- The hinge of one finger in a small gripper. The finger has an upper and a lower plate, with the palm between them.
- Heights are from the palm's underside.
- Lower finger plate: 4.3 to 1.3 mm below, bore 2.00 mm, turns on the pin.
- Palm: acrylic, 5.5 mm thick, seat 2.00 mm, countersunk by 0.3 mm on top; holds the pin.
- Above the palm: a loose 3 mm disc with a 3.80 mm bore, then the 3 mm upper finger plate with a 3.50 mm bore. Both must stay free.
- Over them: a 3 mm acrylic bridge, seat 2.00 mm, countersunk by 0.3 mm below. The pin sets its height.
- Load: about 50 N on the upper finger plate, from both gear meshes and the object. The finger swings 47°.
- Both finger plates should press on the object together.
- 2,000 a year, used indoors without oil.

One pin does four jobs, so it is turned in steps from stainless steel 303, which machines well and won't rust in a classroom. It is 20 mm long.

- The lowest 4.5 mm is 1.97 mm across, a running fit in the lower finger plate.
- The next 5.5 mm is 2.01 mm, a 0.01 mm press in the palm. More would craze the acrylic.
- A journal of 3.47 mm carries disc and upper finger plate. Its lower shoulder stops on the palm and its upper one carries the bridge. It is 6.6 mm long, which leaves the 6 mm stack 0.6 mm free.
- The top 3.4 mm is 2.01 mm again, pressed into the bridge.

Both running fits have the same 0.03 mm of play, so both plates bear on the object. The shoulders have 0.2 mm radii against cracking, and the 0.3 mm countersinks clear them. Held at both ends, the pin works as a short beam. As a cantilever, 50 N at 4.7 mm would put about 290 MPa into its 2 mm end.

The model, in build123d:

```python
"""Pivot pin. From below: the lower finger's journal, the seat in the palm, the journal of disc and geared finger, the seat of the bridge.
z = 0 is the pin's lower end, 4.5 mm below the palm's underside. PALM_Z and BRIDGE_Z have another zero; only their difference counts here."""

from math import dist
from build123d import *

GRID = 8
THICK = 5.5
MEDIUM = 3
LEAD_IN = 0.3  # length of the taper that leads into the palm's seat
BEAM_H = 8
PIN_L = 20
PIN_SEAT = 2  # reamed in palm, bridge and lower fingers
PIN_BORE = 3.5  # reamed in the geared fingers
PIN_PRESS = 0.01  # in palm and bridge, up to the pin's shoulders; more would craze the acrylic
PIN_PLAY = 0.03  # in the fingers, so that both plates of a finger bear on the object
PIN_TAIL = 4.5
PIN_EDGE = 0.2  # chamfers, and the radius at each shoulder
FINGER_END_PLAY = 0.6  # of disc and finger together, between palm and bridge
PALM_Z = BEAM_H / 2 - GRID
BRIDGE_Z = PALM_Z + THICK + 2 * MEDIUM + FINGER_END_PLAY
PIN_SHOULDERS = (PIN_TAIL + THICK, PIN_TAIL + BRIDGE_Z - PALM_Z)  # from its lower end: one stops on the palm, the other carries the bridge

tail, seat, journal = (PIN_SEAT - PIN_PLAY) / 2, (PIN_SEAT + PIN_PRESS) / 2, (PIN_BORE - PIN_PLAY) / 2
low, high = PIN_SHOULDERS
with BuildPart() as pin:
    with BuildSketch(Plane.XZ) as section:
        Polygon((0, 0), (tail, 0), (tail, PIN_TAIL - LEAD_IN), (seat, PIN_TAIL), (seat, low), (journal, low), (journal, high),
                (seat, high), (seat, PIN_L), (0, PIN_L), align=None)
        chamfer([v for v in section.vertices() if v.X > PIN_SEAT / 2 + LEAD_IN or v.X > 0 and not PIN_EDGE < v.Y < PIN_L - PIN_EDGE], PIN_EDGE)
        fillet([v for v in section.vertices() if min(dist((v.X, v.Y), (seat, z)) for z in PIN_SHOULDERS) < 0.01], PIN_EDGE)
    revolve(axis=Axis.Z)

result = pin.part
```
